Under the coupling of a tow tractor hangs a safety laser scanner that watches the floor behind. Design what it hangs from, which must also protect it when somebody drops a trailer's drawbar; take that as 2 kN on the rear edge. The coupling's plate is upright, 230 mm wide and 10 thick, and its lower edge is 194 above the floor. The chassis plate ahead of it ends at 198. The scanner's seat must face down at 184, centred 10 ahead of the plate's front face. The scanner takes four M5 screws, 60 apart lengthwise and 120 across; its foot is 80 x 136 and its body 100 x 100. The place is wet and dirty. The yearly need is 100.

Between the plate's edge at 194 and the scanner's seat at 184 there is room for exactly 10 mm of steel, so a flat plate welded under the edge does the job and clears the chassis by 4 mm. I cut it by laser from S355, the grade I would also use for the coupling it is welded to.

At 116 x 150 mm it reaches 8 mm past the scanner's body fore and aft and 25 at each side, so a falling drawbar lands on steel. The rear edge stands 38 mm behind the coupling plate. 2 kN there makes 76 N m, and 150 mm of 10 mm plate takes it with 30 MPa.

The four M5 threads are tapped straight into the plate, with two diameters of depth and no nuts to reach from above. Corners are rounded to 15 mm.

The part in build123d (millimetres):

```python
"""Scanner shelf.

X runs forward from the rear axle, Y left and Z up from the floor. The front face of the coupling's plate is at X = -300.
"""

import math
from collections import namedtuple
from build123d import *

SIDES = (1, -1)  # left, right
UP, DOWN, FORE, AFT = (0, 0, 1), (0, 0, -1), (1, 0, 0), (-1, 0, 0)
SHEET = 3
HEAVY_SHEET = 4
THIN_PLATE = 5
PLATE = 10
MID_PLATE = 15
RIVET_HOLE = 7
TYRE_R = 205
WHEELBASE = 1155
BELLY_Z, DECK_Z = 100, 440  # upper faces
BODY_Y = 485
TAIL_X = -300
TAIL_Z = 198
BULKHEAD_X = (225, 715)  # rear faces; the battery lies between them
FLOOR_Z = DECK_Z + THIN_PLATE
CHARGE_X = (850, 1020)
CHARGE_Z = 300
FAN_Y = 40
FAN_Z = 360
INTAKE_X = 108
INTAKE_Z = 295
REAR_SCAN_X = TAIL_X + 10
REAR_SCAN_Z = TAIL_Z - 4 - PLATE
NOSE_X = 1445
CAB_REAR, CAB_FRONT, CAB_TOP, CAB_Y = -368, 1295, 2075, 494
KNEE_Z = 1030
RAKE_ANGLE = 22
FRONT_R = 280
HOOP = 80
TUBE = 40
CAB_IN = CAB_Y - TUBE
HEADER_S = 899
LOCK_Z = 1077
TONGUE_W, DOOR_SWITCH_X, DOOR_SWITCH_W, DOOR_SWITCH_GAP = 20, 1250, 24, 2
LIDAR_X = 928
PEDESTAL_Z = 2140
PEDESTAL_L = 88
LAMP_Y, LAMP_ANGLE, WIPER_Y = -125, 33, -270
SHELF_X = 1108
SHELF_Y = 542
SHELF_Z = 1600
LIDAR_LEAD_Z = SHELF_Z + 22
HOOD_Z = 860
SEAT_Y = 120
DASH_Z = 1100
STEP_Z = 580
PEDAL_X = 985
PEDAL_PITCH = 150
HEATER_X = 1170
HEATER_Y = -130
BOX_Z = (460, 770)
PANEL_Z = DECK_Z + 10
PACK_X = 475
PACK_Y = -50
MODULE_PITCH = 174
PACK_ENDS = [PACK_Y + s * (2 * MODULE_PITCH + 1 + THIN_PLATE) for s in SIDES]  # outer faces
LEAD_X = (86, 104)
BACKPLATE_W = -82
PULSE_R = 54
LEG_OUT = MID_PLATE - BACKPLATE_W
BRIDGE_Z = 555


def at(x, y, z, way=UP):
    """A place whose z axis points the given way."""
    return Location(Plane((x, y, z), x_dir=(0, 1, 0) if way[0] else (1, 0, 0), z_dir=way))


def outward(side, x, y, z):
    return at(x, side * y, z, (0, side, 0))


def spread(place, points, z=0):
    return [place * Pos(x, y, z) for x, y in points]


def corners(x, y):
    return [(a * x, b * y) for a in SIDES for b in SIDES]


def rake_x(z, inset=0):
    """The front pillar's face at height z, or a line that far behind it."""
    angle = math.radians(RAKE_ANGLE)
    return CAB_FRONT - (z - KNEE_Z) * math.tan(angle) - inset / math.cos(angle)


HERE = Location()
RAKE = at(CAB_FRONT, 0, KNEE_Z, FORE) * Rot(-RAKE_ANGLE, 0, 0)
STEER = Pos(WHEELBASE, 0, 0)
BROW_CENTRE = Pos(rake_x(CAB_TOP - FRONT_R, FRONT_R), 0, CAB_TOP - FRONT_R)
BOX_FLOOR = BOX_Z[0] + SHEET
Seat = namedtuple("Seat", "host holes places")
FOOT = 4
ROOF_Z, WALL_X = CAB_TOP + SHEET, CAB_REAR - SHEET
CASES = {  # length, width, height, sockets
    "Traction inverter": (170, 230, 80, 7), "Steering drive": (110, 90, 60, 8), "Converter": (160, 100, 60, 3),
    "Battery manager": (140, 120, 45, 8), "Main contactor": (60, 66, 75, 4), "Charge contactor": (60, 66, 75, 4), "Socket contactor": (50, 50, 55, 4),
    "Key relay": (50, 50, 55, 4), "Main fuse": (40, 70, 35, 2), "Socket fuse": (30, 50, 30, 2), "Branch fuses": (50, 66, 35, 6), "Battery connector": (80, 70, 40, 4),
    "Plus block": (40, 70, 35, 2), "Minus block": (100, 70, 35, 4), "Signal block": (60, 70, 30, 6),
    "Navigation computer": (170, 180, 80, 4), "Safety controller": (100, 180, 90, 20), "Ethernet switch": (100, 100, 45, 10), "Radio": (80, 70, 35, 2),
    "Horn": (70, 70, 50, 1), "Brake actuator": (130, 150, 110, 12),
}


def cased(name, host, x, y):
    length, width = CASES[name][:2]
    holes = corners(length / 2 + 7, width / 2 - 8) if width > 70 else [(s * (length / 2 + 7), 0) for s in SIDES]
    if host == "pack":
        return Seat(host, holes, [outward(1, x, PACK_ENDS[0], y)])
    return Seat(host, holes, [Pos(x, y, {"panel": PANEL_Z, "box": BOX_FLOOR, "bumper": BELLY_Z, "belly": BELLY_Z}[host])])


SEATS = {
    "Roof lidar": Seat("pedestal", corners(31, 37), [Pos(LIDAR_X, 0, PEDESTAL_Z)]),
    "Depth camera": Seat("pedestal", [(-30, 45), (30, 45)], [at(LIDAR_X + PEDESTAL_L / 2 + SHEET, 0, 2072, FORE)]),
    "Side lidar": Seat("shelf", corners(30, 30), [Pos(SHELF_X, s * SHELF_Y, SHELF_Z) for s in SIDES]),
    "Safety scanner": Seat("bumper", corners(30, 64), [Pos(NOSE_X + 3, 0, BELLY_Z)]),
    "Rear scanner": Seat("scanner shelf", corners(30, 60), [at(REAR_SCAN_X, 0, REAR_SCAN_Z, DOWN)]),
    "Antenna": Seat("roof", [(-34, 0), (34, 0)], [Pos(322, 0, ROOF_Z)]),
    "Roof lamp": Seat("roof", [(-16, 0), (16, 0)], [Pos(420, s * 425, ROOF_Z) * Rot(0, 0, 90 - 90 * s) for s in SIDES]),
    "Tail lamp": Seat("rear wall", [(-16, 0), (16, 0)], [at(WALL_X, s * 436, 1200, AFT) * Rot(0, 0, -90 * s) for s in SIDES]),
    "Work lamp": Seat("visor", [(-76, 0), (76, 0)], [BROW_CENTRE * at(0, LAMP_Y, 0, FORE) * Rot(-LAMP_ANGLE, 0, 0) * Pos(0, 0, FRONT_R + SHEET)]),
    "Mirror": Seat("hoop", [(0, -22), (0, 22)], [outward(s, 1078, CAB_Y, 1493) for s in SIDES]),
    "Pillar cover": Seat("hoop", [(0, -38), (0, 38)],
                         [at(rake_x(LIDAR_LEAD_Z, HOOP / 2), s * CAB_IN, LIDAR_LEAD_Z, (0, -s, 0)) * Rot(0, 0, s * RAKE_ANGLE) for s in SIDES]),
    "Stop station": Seat("hoop", [(-78, 0), (-104, 0)], [outward(s, 1250, CAB_Y, 1288) for s in SIDES]),
    "Wiper motor": Seat("header", [(-52, 0), (52, 0)], [RAKE * Pos(WIPER_Y, HEADER_S + 8, -TUBE) * Rot(0, 180, 0)]),
    "Steering column": Seat("dash", corners(56, 56), [Pos(1128, SEAT_Y, DASH_Z)]),
    "Operator panel": Seat("dash", [(0, -102), (0, 102)], [Pos(1075, -190, DASH_Z)]),
    "Brake reservoir": Seat("dash", [(-32, 0), (32, 0)], [Pos(1160, 0, DASH_Z)]),
    "Accelerator base": Seat("footboard", corners(60, 50), [Pos(PEDAL_X, SEAT_Y - PEDAL_PITCH, STEP_Z)]),
    "Brake pedal base": Seat("footboard", corners(60, 50), [Pos(PEDAL_X, SEAT_Y, STEP_Z)]),
    "Towing valve": Seat("floor", [(-34, 0), (34, 0)], [Pos(850, -180, FLOOR_Z)]),
    "Door switch": Seat("hoop", [(-18, 0), (18, 0)],
                        [at(DOOR_SWITCH_X, s * CAB_IN, LOCK_Z - (TONGUE_W + DOOR_SWITCH_W) / 2 - DOOR_SWITCH_GAP, (0, -s, 0)) for s in SIDES]),
    "Wheel sensor": Seat("fork leg", [(-16, 12), (16, 12)], [outward(1, WHEELBASE, LEG_OUT, TYRE_R + PULSE_R)]),
    "Intake filter": Seat("battery cover", corners(95, 95), [outward(1, PACK_X + s * INTAKE_X, BODY_Y + HEAVY_SHEET, INTAKE_Z) for s in SIDES]),
    "Angle sensor": Seat("bridge", [(0, -27), (0, 27)], [STEER * Pos(0, 0, BRIDGE_Z)]),
    "Inching station": Seat("rear wall", [(0, -82), (0, 82)], [at(WALL_X, -410, 950, AFT)]),  # worked from beside the tractor
    "Trailer socket": Seat("rear wall", [(-38, 0), (38, 0)], [at(WALL_X, 170, 650, AFT)]),
    "Charging block": Seat("side", corners(85, 25), [outward(1, CHARGE_X[0], BODY_Y, CHARGE_Z)]),
    "Charging socket": Seat("side", [(-42, 0), (42, 0)], [outward(1, CHARGE_X[1], BODY_Y, CHARGE_Z)]),
    "Battery switch": Seat("hood", [(-42, 0), (42, 0)], [Pos(520, -190, HOOD_Z)]),
    "Heat sink": Seat("panel", corners(60, 190), [at(365, 20, DECK_Z, DOWN)]),  # under inverter and converter
    "Cooling fan": Seat("bulkhead", corners(52.5, 52.5), [at(BULKHEAD_X[0], FAN_Y, FAN_Z, AFT)]),
    "Cab heater": Seat("under dash", [(0, -104), (0, 104)], [at(HEATER_X, HEATER_Y, DASH_Z - THIN_PLATE, DOWN)]),
    **{name: cased(name, *where) for name, where in {
        "Traction inverter": ("panel", 365, 80), "Steering drive": ("panel", 600, -300), "Converter": ("panel", 365, -110),
        "Signal block": ("panel", 350, -260), "Main contactor": ("panel", 610, -50), "Charge contactor": ("panel", 610, 310),
        "Plus block": ("panel", 610, 120), "Branch fuses": ("panel", 610, 35), "Minus block": ("panel", 590, -180), "Navigation computer": ("box", -125, 0),
        "Safety controller": ("box", -110, -195), "Ethernet switch": ("box", -110, 215), "Radio": ("box", 20, 248), "Horn": ("bumper", 1382, 170),
        "Key relay": ("panel", 515, -10), "Socket contactor": ("panel", 610, 225), "Socket fuse": ("panel", 515, 190), "Brake actuator": ("belly", 815, -60),
        "Battery manager": ("pack", 540, 175), "Main fuse": ("pack", PACK_X + LEAD_X[0], 278), "Battery connector": ("pack", 375, 255),
    }.items()},
}


def unit_screws(seat):
    return [screw for place in seat.places for screw in spread(place, seat.holes, FOOT)]


RIVETED = ("roof", "rear wall", "visor", "hoop", "header", "box", "hood", "battery cover")


def course(points, offset=0, closed=False):
    """Lines and arcs through corners (x, y) or (x, y, radius), moved to the left by offset."""
    spots, ends, edges = [Vector(*p[:2]) for p in points], [], []
    for k, spot in enumerate(spots):
        before, after = spot - spots[k - 1], spots[(k + 1) % len(spots)] - spot
        if not closed:
            before, after = after if k == 0 else before, before if k == len(spots) - 1 else after
        before, after = before.normalized(), after.normalized()
        turn = math.atan2(before.cross(after).Z, before.dot(after))
        left = Vector(UP).cross(before + after).normalized()
        corner = spot + left * (offset / math.cos(turn / 2))
        radius = max(points[k][2] - offset * math.copysign(1, turn), 0) if any(points[k][2:]) else 0
        reach = radius * math.tan(abs(turn) / 2)
        ends.append((corner - before * reach, corner + left * math.copysign(radius / math.cos(turn / 2) - radius, turn), corner + after * reach))
    for k, (start, middle, end) in enumerate(ends):
        if (k or closed) and (start - ends[k - 1][2]).length > 1e-6:
            edges.append(Edge.make_line(ends[k - 1][2], start))
        if (end - start).length > 1e-6:
            edges.append(Edge.make_three_point_arc(start, middle, end))
    return edges


def outline(points, inset=0):
    """A face from corners that run anticlockwise."""
    return Face(Wire(course(points, inset, closed=True)))


def rect(x0, y0, x1, y1, r=0, inset=0):
    return outline([(x0, y0, r), (x1, y0, r), (x1, y1, r), (x0, y1, r)], inset)


def oblong(length, width, r=0, x=0, y=0):
    return rect(x - length / 2, y - width / 2, x + length / 2, y + width / 2, r)


def pad(axis, start, end, sketch, mode=Mode.ADD):
    """Extrudes a sketch along "x" (drawn in y, z), "y" (in x, z), "z" (in x, y), or a place's own z."""
    if axis == "y":
        start, end = -start, -end
    plane = {"x": Plane.YZ, "y": Plane.XZ, "z": Plane.XY}[axis] if isinstance(axis, str) else Plane(axis)
    extrude(plane.offset(min(start, end)) * sketch, amount=abs(end - start), dir=plane.z_dir, mode=mode)


def drill(places, d, depth):
    with Locations(*places):
        Cylinder(d / 2, depth, align=(Align.CENTER, Align.CENTER, Align.MAX), mode=Mode.SUBTRACT)


def seat_units(host, depth, lead=0, origin=HERE):
    """Holes for threads or rivet nuts, and a hole for the lead, for each unit that stands on this host."""
    for seat in SEATS.values():
        if seat.host == host:
            drill([origin.inverse() * p for p in unit_screws(seat)], RIVET_HOLE if host in RIVETED else 5, FOOT + depth)
            if lead:
                drill([origin.inverse() * p for p in seat.places], lead, depth)


with BuildPart() as shelf:  # carries the rear scanner, and roofs it against a falling drawbar
    pad("z", REAR_SCAN_Z, REAR_SCAN_Z + PLATE, oblong(116, 150, 15, REAR_SCAN_X))
    seat_units("scanner shelf", PLATE)

result = shelf.part
```
